Four motor leads leave a tube in a robot's turret and twist below it as the turret turns. They need a firm anchor beside an upright servo motor, so that the twist doesn't reach the plugs. 300 anchors are needed a year.

Datum: the motor's axis and the upper face of its mounting flange.

- Motor body: 130 mm square, with recessed corners
- Flange screws: M8, at x = −51.3 and y = ±51.3; their heads and the recesses leave a radius of 7.5 mm round each screw
- Leads: two Ø9 and two Ø5, stacked 28 mm high and running along y, at x = −100 to −109 and 18 to 46 mm above the flange
- Tie: 4.8 mm wide
- The casting round the motor offers no other threads
- Load: hand pulls and the leads' twist

With no other threads at hand, the bracket shares two of the motor's own screws. Its foot has a rounded ear of 7 mm radius at each, which fits the recessed corner, and passes the motor's side with 1 mm to spare.

One bend turns the foot up into a post 40 mm wide and 55 mm high, whose outer face meets the leads at x = −100. Two slots, 6 × 3.5 mm, have their inner edges 28 mm apart, the height of the stack. The tie therefore runs straight through and pulls the leads flat against the post.

The sheet is S235, 3 mm thick, stiff enough for pulls by hand. It is laser-cut, bent and powder coated. Both faces of each ear are masked and stay bare, as a coat there would creep under the screw's head and let the motor's screws work loose.

CAD program (OpenSCAD, mm):

```openscad
// Lead bracket.

$fn = 96;
eps = 1;

CLEAR_8 = 9;
MOTOR_2000_FRAME = 130;
MOTOR_2000_PCD = 145;
BRACKET_T = 3.04;

// the J1 and J2 leads are tied here, from the middle of the motor's flange
LEAD_X = -100;
LEAD_Z = 32;
LEAD_STACK = 28;
LEAD_POST = [40, 55];
LEAD_EAR = 7;
LEAD_SLOT = [6, 3.5];

LEAD_SCREWS = [for (angle = [135, 225]) MOTOR_2000_PCD / 2 * [cos(angle), sin(angle)]];
LEAD_SLOTS = [for (side = [1, -1]) LEAD_Z + side * (LEAD_STACK + LEAD_SLOT.y) / 2];

function arc(centre, radius, start, end, steps = 24) =
    [for (k = [0:steps])
        let (angle = start + (end - start) * k / steps)
        centre + radius * [cos(angle), sin(angle)]];

// A bent strip: its outside corner at the origin, the leg along x and the foot along y.
module angle_section(leg, foot, thickness, radius) {
    centre = [radius + thickness, radius + thickness];
    polygon(concat(
        [[leg, 0], [leg, thickness]],
        arc(centre, radius, 270, 180),
        [[thickness, foot], [0, foot]],
        arc(centre, radius + thickness, 180, 270)
    ));
}

// It lies under two screws of the J1 motor and goes round the stator between them.
module lead_foot_outline() {
    x = LEAD_SCREWS[0].x;
    y = LEAD_SCREWS[0].y;
    edge = -MOTOR_2000_FRAME / 2 - 1;
    root = LEAD_X + 2 * BRACKET_T;
    half = [
        [root, LEAD_POST.x / 2],
        [root + 6, LEAD_POST.x / 2],
        [edge - 14, y + LEAD_EAR],
        [x, y + LEAD_EAR],
        [x, y - LEAD_EAR],
        [edge, y - LEAD_EAR]
    ];
    difference() {
        union() {
            polygon(concat(half, [for (i = [len(half) - 1:-1:0]) [half[i].x, -half[i].y]]));
            for (p = LEAD_SCREWS) translate(p) circle(LEAD_EAR);
        }
        for (p = LEAD_SCREWS) translate(p) circle(d = CLEAR_8);
    }
}

module bracket() {
    width = LEAD_POST.x;
    height = LEAD_POST.y;
    difference() {
        union() {
            linear_extrude(BRACKET_T) lead_foot_outline();
            translate([LEAD_X, 0, 0])
                rotate([90, 0, 0])
                    linear_extrude(width, center = true)
                        angle_section(3 * BRACKET_T, height, BRACKET_T, BRACKET_T);
        }
        for (z = LEAD_SLOTS)
            translate([LEAD_X + BRACKET_T / 2, 0, z])
                cube([BRACKET_T + 2 * eps, LEAD_SLOT.x, LEAD_SLOT.y], center = true);
    }
}

bracket();
```
